In our tray robot, each side of the frame is an L of two aluminium bars, 20 x 40 mm in section, with the 40 mm faces seen from the side. The upright fills 0 to 40 mm from the front. The beam butts against its rear face and fills 0 to 40 mm in height. Design the part that makes this corner rigid, 4,000 a year.

It lies against the bars' inner faces. Both have M6 threads there: the upright at (20, 20) and (20, 110), the beam at (58, 20) and (110, 20), measured rearward and up from the corner. A plate lies under the bars, and the shelf's floor lies on top of the beam.

Three loaded trays hang on the uprights, and people lean on them. One corner sees up to 90 N m that tries to fold the upright back over the beam.

A flat L of 5 mm S235, laser-cut, ties the two bars with four M6 screws. Its holes are 6.6 mm.

The legs are 38 mm wide, nearly the bars' full 40 mm, and keep 1 mm clear of the plate below and the shelf above. Width counts most here, as strength in this plane grows with its square. At the inner corner 90 N m acts on 5 × 38² / 6 = 1,200 mm³, which is 75 MPa.

Both legs reach 125 mm, 15 mm past the last screws. The beam's screws are the closer pair, 52 mm apart, so they carry 90 N m / 52 mm = 1,730 N each. On 5 mm of steel under a 6 mm screw that presses with 58 MPa. All corners are rounded by 6 mm, including the inner one, where the stress gathers.

CAD program (build123d, mm):

```python
"""Gusset."""

from build123d import *

CLEAR = {3: 3.4, 4: 4.5, 5: 5.5, 6: 6.6}  # clearance holes, ISO 273 medium
PEDESTAL_TOP = 260
FRAME_FRONT = -214
FRAME_D = 40
FRAME_MID = FRAME_FRONT + FRAME_D / 2
PLATE_T = 3
FRAME_Z = PEDESTAL_TOP + PLATE_T
GUSSET_T, GUSSET_LEG = 5, 125
UPRIGHT_BOLT_Z = (FRAME_Z + 20, FRAME_Z + 110)
BEAM_BOLT_Y = (FRAME_FRONT + 58, FRAME_FRONT + 110)


def circles(d, places):
    """Round holes in the sketch that is being drawn."""
    with Locations(*places):
        Circle(d / 2, mode=Mode.SUBTRACT)


GUSSET_BOLTS = [(FRAME_MID, z) for z in UPRIGHT_BOLT_Z] + [(y, FRAME_Z + FRAME_D / 2) for y in BEAM_BOLT_Y]

with BuildPart() as part:
    with BuildSketch() as sketch:
        Polygon((1, 1), (GUSSET_LEG, 1), (GUSSET_LEG, FRAME_D - 1), (FRAME_D - 1, FRAME_D - 1), (FRAME_D - 1, GUSSET_LEG), (1, GUSSET_LEG), align=None)
        fillet(sketch.vertices(), 6)
        circles(CLEAR[6], [(y - FRAME_FRONT, z - FRAME_Z) for y, z in GUSSET_BOLTS])
    extrude(amount=GUSSET_T)

result = part.part
```
